This panel closes the side of the robot's cabinet, in full view of guests, so no fixing may show. The same part, turned half round, must close the other side: 6,000 a year.

Depths are from its outer face, y from mid-length, heights from the ground. It fits between covers at 277 and 924, and between front and rear panels at y ±195. The cabinet's corners have a 60 radius, starting at y ±178. Three level metal strips, 16 high, carry it from behind at heights 308, 600 and 898, with their faces 9 deep. They have 3.4 holes at y −120, 0 and 120, though the middle strip starts behind its front hole. Door arms move past inside, with screw heads up to 11.8 deep. People will lean on it.

A large visible panel with hidden screw points suits moulding, so it is ABS, 3 thick, drawn straight outward and gated in the seam at one upright edge.

A lattice of eight level and nine upright ribs, 6 high and 1.8 thick, stiffens it against a leaning hand. The ribs end 9 deep, level with the strips and nearly 3 clear of the passing screw heads. That clearance is lost when someone leans: with only the seven upright ribs that stand 60 apart, a hand's 100 N midway between two strips, 298 apart, would bend the skin in by at least 4, and the screw heads of a moving door, at y −93 and −59, would catch on the level ribs. So two more upright ribs stand at y ±93. The skin can still bend onto the heads, but each head then meets an upright rib, there or at y ±60, and slides along it past the level ones, which end flush with it. The level ribs stay whole, as the middle strip doesn't reach the heads' path and the skin needs their stiffness there.

Nine bosses for 2.9 screws stand in the upright ribs. They are only 5.8 across with a 2.4 pilot, a wall of 1.7 against a skin of 3, so no sink mark shows outside. One boss stays unused on each side; it is there because the panel is turned round for the other side. A seam separates it from the covers above and below: 0.6 at the skin's inner face and, with the draft, nearly 0.7 at the outer one.

CAD program (FreeCAD, mm):

```python
"""Side skin. Its bosses stand in the upright ribs and are no taller than they.
x runs from the cabinet's middle, with the outer face at x = 196; y is from mid-length and z from the ground."""

import math
import FreeCAD as App
import Part
from FreeCAD import Vector

WALL, DRAFT, SEAM = 3, 1, 0.5  # ABS covers
RIB_T, RIB_H = 1.8, 6
COLLAR_Z1 = 277
CAB_W, CAB_L, CAB_R = 392, 476, 60
CAP_Z0 = 924
FASCIA_Y = -198
SKIN_RIBS, SKIN_BOSS_Y = range(-180, 181, 60), (-120, 0, 120)
HEAD_RIBS = (-93, 93)  # upright too: when someone leans on the skin, the door arms' screw heads slide along these and those at 60
SKIN_BOSS_D, SKIN_PILOT_D, SKIN_FLOOR = 5.8, 2.4, 0.7 * WALL  # for ST2.9 screws; a boss wall of 0.6 skins leaves no sink mark
HANGER_Z = (308, 600, 898)


def tan(degrees):
    return math.tan(math.radians(degrees))


def prism(points, run):
    return Part.Face(Part.makePolygon(points + points[:1])).extrude(run)


def ribs(wall_at, starts, height, run):
    """Drafted ribs that stand inward from a wall at wall_at on x, and go from their starts along the run."""
    root, tip = wall_at + 1, wall_at - height
    thin = RIB_T / 2 - (height + 1) * tan(DRAFT)
    across = run.cross(Vector(1, 0, 0)).normalize()
    profile = [(root, -RIB_T / 2), (root, RIB_T / 2), (tip, thin), (tip, -thin)]
    return [prism([start + Vector(x, 0, 0) + across * t for x, t in profile], run) for start in starts]


def cabinet_body(inset, z0, z1):
    width, length = CAB_W - 2 * inset, CAB_L - 2 * inset
    body = Part.makeBox(width, length, z1 - z0, Vector(-width / 2, -length / 2, z0))
    return body.makeFillet(CAB_R - inset, [e for e in body.Edges if e.BoundBox.ZLength > 1])


SKIN_Z = (COLLAR_Z1 + SEAM, CAP_Z0 - SEAM)
SKIN_Y = -FASCIA_Y - WALL - SEAM


def panel(z0, z1, edge, face, half_length):
    """The cabinet's wall between edge and face on x, its top and bottom drafted."""
    beyond = face + 1
    lean = (beyond - edge) * tan(DRAFT)
    shell = cabinet_body(0, z0 - 1, z1 + 1).cut(cabinet_body(WALL, z0 - 1, z1 + 1))
    outline = [(edge, z0), (beyond, z0 + lean), (beyond, z1 - lean), (edge, z1)]
    return shell.common(prism([Vector(x, -half_length, z) for x, z in outline], Vector(0, 2 * half_length, 0)))


def rib_heights(z0, z1, count, margin=4):
    return [z0 + margin + k * (z1 - z0 - 2 * margin) / (count - 1) for k in range(count)]


SKIN_SEAT_X = CAB_W / 2 - WALL - RIB_H

inside, rim, pilot, deep, lean = CAB_W / 2 - WALL, SKIN_BOSS_D / 2, SKIN_PILOT_D / 2, RIB_H + WALL - SKIN_FLOOR, tan(DRAFT / 2)
levels = rib_heights(*SKIN_Z, 8)

level_ribs = ribs(inside, [Vector(0, SKIN_RIBS[0], z) for z in levels], RIB_H, Vector(0, SKIN_RIBS[-1] - SKIN_RIBS[0], 0))
upright_ribs = ribs(inside, [Vector(0, y, levels[0]) for y in (*SKIN_RIBS, *HEAD_RIBS)], RIB_H, Vector(0, 0, levels[-1] - levels[0]))

seats = [Vector(SKIN_SEAT_X, y, z) for y in SKIN_BOSS_Y for z in HANGER_Z]
bosses = [Part.makeCone(rim, rim + deep * lean, deep, seat, Vector(1, 0, 0)) for seat in seats]
pilots = [Part.makeCone(pilot, pilot - deep * lean, deep, seat, Vector(1, 0, 0)) for seat in seats]

skin = panel(*SKIN_Z, SKIN_SEAT_X, CAB_W / 2, SKIN_Y)
skin = skin.multiFuse(level_ribs + upright_ribs + bosses).removeSplitter()
skin = skin.cut(Part.makeCompound(pilots))

result = skin
Part.show(result)
```
